Each of a drone's six motors has a speed controller under it, which needs a housing that also leads cooling air to it. 1,800 a year.

Datum: motor axis and arm tube axis; x outward, z up.
- It closes against a flat mount at z 20.5, from x −48 to 54 and 72 mm wide, its outer corners cut to 46 mm width at the tip.
- The tube's clamp, 56 mm wide, fills x −65 to −37.
- Controller: x −36 to 48, 35 mm wide, z −4 to 16, cooling fins underneath. Its ears and side plug reach y ±29.
- Two M3 standoffs end at (0, ±21), z −29.5.
- On two of the six arms a 6 mm hose arrives from the tube at z −9 and leaves downward on the motor axis.
- On those two arms a holder covers 25 mm (x) by 50 mm under the floor.
- A lamp with a 24 × 6 mm light shines outward.
- A fan above draws about 2 L/s through the fins.
- Sun, rain and spray mist; water must drain.

At 1,800 a year a mould pays, and it can form the air guides with the shell. ASA stands up to sun. The wall is 2 mm, with 1.5° of draft on the upper band.

That band is 72 mm wide at the rim, like the mount, and clears the controller's ears and plug. Below z −7 the pod steps in to a narrower keel. Its floor rests on the standoffs, and two screws hold it.

Four floor slots of 31 × 5 mm give about 600 mm², so 2 L/s enters at some 3.3 m/s. They lie at x ±15 and ±22, clear of the holder's 25 mm. Two ribs at y ±16.8 rise to 1 mm under the fins and keep the air from going round them. They taper from 1.8 to 1.2 mm, so they leave the mould.

A 9 mm hole passes the hose, and drains where there is none. Two 3 mm holes drain the spaces outside the ribs. The notch round the clamp has 0.5 mm of play at its foot, which the draft opens to 1.2 mm at the rim.

The lamp's window, 24 × 6 mm, is cut square to its wall, which is 2 mm thick and leans 39° from upright. Were it cut straight up, the wall would hide 2.4 mm of the light's 6 mm height, seen square on. It needs no slide: the core forms its lower edge and the cavity its upper one.

The model, in CadQuery:

```python
"""Pod. The motor's fan draws air in through the floor, up between the ribs, out through the controller's fins and on to the mount's vents."""

import math
import cadquery as cq

CLEAR = {3: 3.4, 4: 4.5, 5: 5.5, 6: 6.6}  # clearance holes
CLAMP_W = 56
TUBE_END = -37
MOUNT_UNDER = 20.5
SADDLE_BACK = -65
POD_EDGE, POD_EDGE_R = [(54, -23), (41, -36), (-48, -36)], 3  # at its rim, which the mount seats
ESC_H = 20
ESC_FOOT = 4.5
STANDOFF_Y, STANDOFF_L = 21, 50
POD_WALL, POD_RIM, POD_KNEE = 2, MOUNT_UNDER, -7  # under the knee the pod steps in to its keel
POD_FLOOR = MOUNT_UNDER - STANDOFF_L - POD_WALL
KEEL_TOP, KEEL_FOOT, KEEL_HEEL = [(52, -22), (45.5, -28.5), (-36, -28.5)], [(32, -18), (23, -27), (-35.4, -27)], 7
POD_DRAFT, POD_PLAY = 1.5, 0.5  # the play is round the tube's clamp
POD_HOSE_HOLE, POD_HOSE_Z = 9, -9  # a drain on the arms without a hose
POD_SLOTS_AT, POD_SLOT = (15, 22), (31, 5)  # air inlets in the floor, on either side of the holder
BAFFLE_Y, BAFFLE_T, POD_DRAIN = 16.8, (1.8, 1.2), (-15, 21, 3)  # two ribs lead that air up into the fins; outside each is a drain
LAMP_W, LAMP_Z, LAMP_H = 24, -22, 6


def sin(angle):
    return math.sin(math.radians(angle))


def cos(angle):
    return math.cos(math.radians(angle))


def tan(angle):
    return math.tan(math.radians(angle))


def inset(half, by):
    """The same half outline, bevelled at 45 degrees, with every side moved inward."""
    (x1, y1), (x2, y2), (x3, y3) = half
    run = by * tan(22.5)
    return [(x1 - by, y1 + run), (x2 - run, y2 + by), (x3 + by, y3 + by)]


def both_y(half):
    return half + [(x, -y) for x, y in half[::-1]]


ESC_TOP = MOUNT_UNDER - ESC_FOOT
KEEL_LEVELS = [(inset(edge, POD_EDGE_R), z + POD_EDGE_R) for edge, z in ((KEEL_FOOT, POD_FLOOR), (KEEL_TOP, POD_KNEE))]  # of its edges' centres
CHIN_FOOT, CHIN_TOP = (cq.Vector(edge[0][0], 0, z) for edge, z in KEEL_LEVELS)
CHIN_WAY = (CHIN_TOP - CHIN_FOOT).normalized()
CHIN_OUT = cq.Vector(CHIN_WAY.z, 0, -CHIN_WAY.x)
CHIN_FACE = cq.Plane(CHIN_FOOT + CHIN_OUT * POD_EDGE_R, xDir=CHIN_WAY, normal=CHIN_OUT)


def faceted(levels):
    """A block through two (half outline, height) levels."""
    (low, z_low), (high, z_high) = levels
    return (
        cq.Workplane("XY", origin=(0, 0, z_low))
        .polyline(both_y(low)).close()
        .workplane(offset=z_high - z_low)
        .polyline(both_y(high)).close()
        .loft(ruled=True)
    )


def swollen(core, by):
    """The block made larger all round; its edges become round."""
    solid = core.solids()
    return solid.union(solid.shell(by))


def pod_body(wall):
    """The pod as a solid, that far inside its outer face: a wide band round the controller, over a narrow keel."""
    band = faceted([(inset(POD_EDGE, POD_EDGE_R + (POD_RIM - z) * tan(POD_DRAFT)), z) for z in (POD_KNEE + POD_EDGE_R, POD_RIM + 1)])
    heel = cq.Plane(
        origin=(KEEL_FOOT[-1][0] + POD_EDGE_R + KEEL_HEEL, 0, POD_FLOOR + POD_EDGE_R),
        xDir=(0, 1, 0),
        normal=(cos(40), 0, sin(40)),
    )
    keel = faceted(KEEL_LEVELS).cut(cq.Workplane(heel).rect(200, 200).extrude(-100))
    above = cq.Workplane("XY", origin=(0, 0, POD_RIM)).rect(200, 200).extrude(10)
    return swollen(band, POD_EDGE_R - wall).union(swollen(keel, POD_EDGE_R - wall)).cut(above)


def clamp_outline(z):
    """The clamp's notch at a height; it widens upward."""
    by = (POD_KNEE - z) * tan(POD_DRAFT)
    front = TUBE_END + POD_PLAY
    return (
        cq.Sketch()
        .rect(front - SADDLE_BACK - 2 * by, CLAMP_W + 2 * POD_PLAY - 2 * by)
        .vertices()
        .fillet(1 - by)
        .moved(cq.Location(cq.Vector((front + SADDLE_BACK) / 2, 0, z)))
    )


# The notches for clamp and hose
clamp = cq.Workplane("XY").placeSketch(clamp_outline(POD_KNEE - 1), clamp_outline(POD_RIM + 1)).loft(ruled=True)
r = POD_HOSE_HOLE / 2
hose = (
    cq.Workplane("YZ", origin=(TUBE_END, 0, 0))
    .polyline([(r, POD_HOSE_Z - r), (r + 1, 0), (-r - 1, 0), (-r, POD_HOSE_Z - r)])
    .close()
    .extrude(6)
    .edges("|X and <Z")
    .fillet(r - 0.5)
)

# The lamp's window, cut square to its wall, which then hides none of the light's height, seen square on
window = (
    cq.Workplane(CHIN_FACE)
    .center((LAMP_Z - CHIN_FACE.origin.z) / CHIN_WAY.z, 0)
    .workplane(offset=-POD_WALL - 1)
    .placeSketch(cq.Sketch().rect(LAMP_H, LAMP_W).vertices().fillet(1.5))
    .extrude(POD_WALL + 2)
)

# The floor's holes
drain_x, drain_y, drain_d = POD_DRAIN
holes = (
    cq.Workplane("XY", origin=(0, 0, POD_FLOOR - 1))
    .pushPoints([(0, STANDOFF_Y), (0, -STANDOFF_Y)])
    .circle(CLEAR[3] / 2)
    .pushPoints([(drain_x, drain_y), (drain_x, -drain_y)])
    .circle(drain_d / 2)
    .pushPoints([(0, 0)])
    .circle(POD_HOSE_HOLE / 2)
    .pushPoints([(way * x, 0) for x in POD_SLOTS_AT for way in (1, -1)])
    .slot2D(*POD_SLOT, 90)
    .extrude(POD_WALL + 2)
)

# The room inside, less the two ribs
room = pod_body(POD_WALL)
foot, top = BAFFLE_T[0] / 2, BAFFLE_T[1] / 2
rib_foot, rib_top = POD_FLOOR + POD_WALL / 2, ESC_TOP - ESC_H - 1
for way in (1, -1):
    y = way * BAFFLE_Y
    rib = (
        cq.Workplane("YZ")
        .polyline([(y + foot, rib_foot), (y + top, rib_top), (y - top, rib_top), (y - foot, rib_foot)])
        .close()
        .extrude(POD_EDGE[0][0], both=True)
    )
    room = room.cut(rib)

result = pod_body(0).cut(room).cut(clamp).cut(hose).cut(window).cut(holes)
```
